- Two sliding doors roll on an upright steel rail in a machine's front gutter. This part stops anyone lifting a door off the rail.
- Datum: the rail's rear face and the gutter's floor. The rail is 2,223 mm long and 17 mm high.
- Each door has two hooks of 2.7 mm sheet. Their upper edges run 8 mm above the floor, from 2 to 13 mm behind the rail, where the hook's shank begins.
- The rollers' flanges come down to 13 mm above the floor and reach 4 mm behind the rail.
- Drain slots in the rail reach 5 mm above the floor and must stay open.
- The hooks travel nearly the rail's whole length and enter from its right end.
- Load: 400 N upward at one hook.
- Coolant and chips; 300 a year.

Between the hooks and the rollers' flanges there are 5 mm of height. A flat bar 3 mm thick, with its underside 9 mm above the gutter's floor, leaves 1 mm on each side. It also stays clear of the drain slots.

It is 12 mm wide, so each hook catches under 10 mm of it, while its shank runs past with 1 mm to spare. At 400 N in the middle of that overlap, 7 mm from the rail and over a weld, some 17 mm of the bar's length share the load. This gives about 110 N/mm², which S235 carries. Between two stitches of the weld the bar also bends lengthwise and twists. With a gap of 30 mm, 400 x 30 / 4 = 3,000 N mm on a section modulus of 18 mm³ gives 167 N/mm², and a twist of 400 x 7 / 2 = 1,400 N mm gives 46 N/mm² of shear. Together that is some 185 N/mm², still below the 235 at which S235 yields.

The bar is as long as the rail, so no door position is left unguarded. It is sawn from stock 12 x 3 flat with no further machining, and welded along the rail's rear face, before the rail goes into the gutter. The weld lies under the bar only, in stitches 20 mm long, one of them at each end of the bar, with a leg of 2 mm and gaps of at most 30 mm. On top, even so small a fillet would foul the rollers' flanges, and underneath a leg of 3 mm would touch the hooks' tips. With a hook over it, the weld is pulled by 2,800 / 3 = 930 N on 17 x 1.4 mm, about 40 N/mm². The ends need their stitches because the outer hooks stop 10 to 15 mm from them: on a loose end, 400 N at 15 mm past the last weld would give 400 x 15 / 18 = 333 N/mm², and the bar would yield.

The part in build123d (millimetres):

```python
"""Rail ledge. Welded behind the lower rail, so that no door can be lifted off it.
Drawn where it stands in the machine: the rail's left end is at x = 137, its rear face at y = 69.175 and the gutter's floor at z = 470; y points to the rear."""

from build123d import *

RIGHT = (1, 0, 0)
BACK = (0, 1, 0)
UP = (0, 0, 1)
ADD = Mode.ADD
LENGTH = 2400
PLATE = 6.35
LEFT_DOOR_X = 147
RAIL_Y = 66
RAIL_X = (LEFT_DOOR_X - 10, LENGTH - 40)
LEDGE_Y = (RAIL_Y + PLATE / 2, RAIL_Y + PLATE / 2 + 12)
LEDGE_Z = (479, 482)
WAYS = {"x": RIGHT, "y": BACK, "z": UP}
PLANES = {"x": Plane.YZ, "y": Plane.XZ, "z": Plane.XY}


def outline(points):
    """A polygon; a third number rounds that corner."""
    with BuildSketch() as sketch:
        Polygon(*[p[:2] for p in points], align=None)
        for p in points:
            if len(p) > 2 and p[2]:
                fillet(sketch.vertices().sort_by_distance((*p[:2], 0))[0], p[2])
    return sketch.sketch


def windows(middles, width, height, radius=0):
    with BuildSketch() as sketch:
        with Locations(*middles):
            if abs(radius * 2 - height) < 1e-6:
                SlotOverall(width, height)
            elif radius:
                RectangleRounded(width, height, radius)
            else:
                Rectangle(width, height)
    return sketch.sketch


def plan(u, v, radius=0):
    """A rectangle between limits."""
    return windows([(sum(u) / 2, sum(v) / 2)], abs(u[1] - u[0]), abs(v[1] - v[0]), radius)


def prism(axis, span, section, mode=ADD):
    """A sketch or polygon across the axis (x: y, z; y: x, z; z: x, y), extruded over the span."""
    sketch = outline(section) if isinstance(section, list) else section
    start = Pos(Vector(WAYS[axis]) * min(span)) * PLANES[axis].location
    extrude(start * sketch, amount=abs(span[1] - span[0]), dir=WAYS[axis], mode=mode)


def block(x, y, z, mode=ADD, radius=0, axis="z"):
    """A box between limits; radius rounds its edges along the axis."""
    span, u, v = {"x": (x, y, z), "y": (y, x, z), "z": (z, x, y)}[axis]
    prism(axis, span, plan(u, v, radius), mode)


with BuildPart() as part:
    block(RAIL_X, LEDGE_Y, LEDGE_Z)

result = part.part
```
